- Holds a board camera in a drone's nose and lets the pilot set its angle from 0 to 35° up.
- Datum: the tilt axis (x) where it crosses the line of sight (z, forward), mm.
- Camera: board 24 square, its front face at z −7.5, with 2.2 tapping screws at 8.6/8.6 and −8.6/−8.6. Its body is 13 square up to z 2; the lens is 14 across at most and goes in first, from behind.
- Two cheeks, 35.6 apart inside and 1.45 thick, clamp the bracket. On each side one 2.2 × 6.5 tapping screw sits on the axis, and one at z −5.2 runs in a curved slot.
- A nose knock throws the 9.5 g camera forward with about 0.9 N, some 10 ahead of the axis.
- Outdoors; the angle is reset often.
- 5,000 a year.

At 35° up the knock asks for 0.9 × 10 × sin 35° = 5 N mm of holding torque. The slot screws, 5.2 from the axis, need about 1 N of friction for that, so plain clamping is enough.

The bracket is an open-backed box, 24 square with 1.5 walls, moulded in PA6. Unfilled nylon takes self-formed threads that grip the screws and survive repeated easing. A stub 4.4 high reaches out to each cheek. The two are 35.7 wide overall at the back and taper by 0.6° a side for the tool, which brings them to the cheeks' gap near the axis.

Each side has two 1.7 pilots. The screws reach 5 into the stubs and stop short of the camera's room. Slides in the mould form these holes.

The front has a 14.6 hole, so the 14 lens passes through from behind. Two 4.4 bosses in opposite corners take the camera's screws.

CAD program (CadQuery, mm):

```python
"""Camera bracket. Its z is the line of sight, its x the tilt axis."""

import cadquery as cq
from math import radians, tan

DRAFT = 0.6
PILOT = 1.7
BOSS = 4.4  # across the boss of a 2.2 tapping screw
PANEL_X = 19.5  # inner face of a side panel
BACK_Y = -44.5
NOSE_WALL = 1.9
CAMERA_AT = (-67, 77.5)
CASE_W = 24
CASE_Z = (-7.5, 4)
CASE_WALL = 1.5
LENS_D = 14
CAMERA_SCREWS = [(8.6, 8.6), (-8.6, -8.6)]
LOCK_R = 5.2  # from the pivot to the screw that runs in the curved slot
CHEEK_IN = PANEL_X - NOSE_WALL + (BACK_Y - NOSE_WALL - CAMERA_AT[0]) * tan(radians(DRAFT))


def oblong(w, h, r):
    return cq.Sketch().rect(w, h).vertices().fillet(r).reset()


def rod(d, start, end, places, draft):
    """Round pins along z; they narrow toward the end by the draft."""
    length = abs(end - start)
    pin = cq.Solid.makeCone(
        d / 2,
        d / 2 - length * tan(radians(draft)),
        length,
        cq.Vector(0, 0, start),
        cq.Vector(0, 0, end - start),
    )
    return cq.Workplane("XY").pushPoints(places).eachpoint(lambda loc: pin.moved(loc))


rear, front = CASE_Z
back = cq.Workplane("XY", origin=(0, 0, rear))

case = back.placeSketch(oblong(CASE_W, CASE_W, 4)).extrude(front - rear, taper=DRAFT)
bar = back.rect(2 * CHEEK_IN + 0.1, BOSS).extrude(BOSS / 2 + 0.2 - rear, taper=DRAFT)
inside_w = CASE_W - 2 * CASE_WALL
inside = back.placeSketch(oblong(inside_w, inside_w, 4 - CASE_WALL)).extrude(
    front - CASE_WALL - rear, taper=DRAFT
)

bracket = (
    case.union(bar)
    .cut(inside)
    .union(rod(BOSS, front - 1, rear, CAMERA_SCREWS, DRAFT))
    .cut(rod(PILOT + 0.1, rear, front - CASE_WALL, CAMERA_SCREWS, 0.8))
    .cut(cq.Workplane("XY").circle((LENS_D + 0.6) / 2).extrude(front))
)
for side in (1, -1):
    bracket = bracket.cut(
        cq.Workplane("YZ", origin=(side * 10, 0, 0))
        .pushPoints([(0, 0), (0, -LOCK_R)])
        .circle(PILOT / 2)
        .extrude(side * 10)
    )

result = bracket
```
